The rear of a fan-cooled cabinet needs a removable cover that also lets air in and out. Heights are from the floor, widths from the middle, depth outward from the frame's back; mm.

- The frame is 800 wide. Its opening reaches ±344 sideways and from 148 to 2,030 in height.
- The roof's rim begins at 2,090.
- M5 threads in the welded posts: ±358, at heights 175, 795, 1,415 and 2,035.
- At each screw a steel spacer, 16 across, 6.6 in bore and 5.5 long, is welded inside the cover, so that the screw can't draw the sheet in. One screw at 1,415 has a toothed washer, which bites through the paint and earths the cover.
- Air enters under the lowest equipment, at 377, and leaves above the fan deck, whose rear lip is at 1,824. At least 400 cm² each.
- That lip ends at depth 3.5; leave it about 2, so that exhaust can't turn back.
- No 2.5 mm probe may enter, and no separate screen is planned.
- Indoors, room up to 40 °C.
- 200 a year.

With no screen behind it, the sheet itself must stop a 2.5 mm probe. I therefore punch slits 2.2 mm wide instead of broader slots. Each is 86 mm long. Powder, about 0.07 mm thick on each edge, narrows it to 2.06 × 85.86 mm, which opens 177 mm². A field of 7 columns and 33 rows gives 231 × 177 mm² = 409 cm² after coating. Slits of 80 mm would give 407 cm² in bare steel but only 380 cm² once coated, which is 20 cm² too little. The longer slits leave 9 mm of steel between the columns.

The lower field lies between 163 and 357 mm, below the equipment. The upper one runs from 1,831 to 2,025 mm, over the fan deck's lip and just under the frame's top rail. Between them the sheet is closed, so air can't leave before it has passed the equipment.

The panel is a pan of 1.5 mm steel, 796 × 1,970 mm, folded on four sides and powder coated. Its top edge meets the roof's rim at 2,090 mm. A rim 7 mm deep leaves 5.5 mm inside, and so the wanted 2 mm to the deck's lip.

Eight 6 mm holes take the M5 screws, with half a millimetre of play each way for the welded posts.

The model, in CadQuery, which lacks the welded spacers:

```python
"""Back panel. The origin is the middle of its outer face, 1,105 above the floor and 7 out from the frame's back; y points up, z outward."""

import cadquery as cq

SKIN = 1.5
FRAME = 2
BEND_RADII = {SKIN: 2}
WIDTH = 800
HEIGHT = 2120
ROOF_RIM = 30
FRAME_TOP = HEIGHT - ROOF_RIM
SLIT, STEEL_SLIT, STEEL_ROW = 2.2, 86, 6  # IP30; long enough for 400 cm2 a field after coating
BACK_INLET = (7, 95, 33, 260)
BACK_OUTLET = (7, 95, 33, 1928)
PANEL_PROUD = 7
PANEL_HOLE = 6
BACK_PANEL, BACK_SCREW_U, BACK_SCREW_VS = (WIDTH - 2 * FRAME, 1970), 358, (-930, -310, 310, 930)
BACK_Z = FRAME_TOP - BACK_PANEL[1] / 2
BACK_SCREWS = [(s * BACK_SCREW_U, v) for s in (-1, 1) for v in BACK_SCREW_VS]


def folded(plane, t, half, deep, length):
    """A sheet with its face on z = 0, folded square toward -z at both sides."""
    radius = BEND_RADII[t]
    bend = radius + t
    return (
        cq.Workplane(plane)
        .moveTo(half, -deep)
        .lineTo(half, -bend)
        .tangentArcPoint((-bend, bend))
        .lineTo(bend - half, 0)
        .tangentArcPoint((-bend, -bend))
        .lineTo(-half, -deep)
        .lineTo(t - half, -deep)
        .lineTo(t - half, -bend)
        .tangentArcPoint((radius, radius))
        .lineTo(half - bend, -t)
        .tangentArcPoint((radius, -radius))
        .lineTo(half - t, -deep)
        .close()
        .extrude(length / 2, both=True)
    )


def pan(wide, high, deep):
    """A skin panel with its face on z = 0 and four flanges toward -z that lap at the corners."""
    bend, lap = BEND_RADII[SKIN] + SKIN, SKIN + 0.2
    flanges = cq.Workplane("XY", origin=(0, 0, -deep))
    sides = flanges.rarray(wide - SKIN, 1, 2, 1).rect(SKIN, high).extrude(deep - bend)
    ends = flanges.rarray(1, high - SKIN, 1, 2).rect(wide - 2 * lap, SKIN).extrude(deep - bend)
    return (
        folded("XZ", SKIN, wide / 2, deep, high - 2 * bend)
        .union(folded("YZ", SKIN, high / 2, deep, wide - 2 * bend))
        .union(sides)
        .union(ends)
    )


def slit_field(columns, pitch, rows, middle):
    """A field of vent slits in steel sheet."""
    return (
        cq.Workplane("XY", origin=(0, middle - BACK_Z, 0))
        .rarray(pitch, STEEL_ROW, columns, rows)
        .rect(STEEL_SLIT, SLIT)
        .extrude(-SKIN)
    )


screw_holes = cq.Workplane("XY").pushPoints(BACK_SCREWS).circle(PANEL_HOLE / 2).extrude(-SKIN)

result = (
    pan(*BACK_PANEL, PANEL_PROUD)
    .cut(screw_holes)
    .cut(slit_field(*BACK_INLET))
    .cut(slit_field(*BACK_OUTLET))
)
```
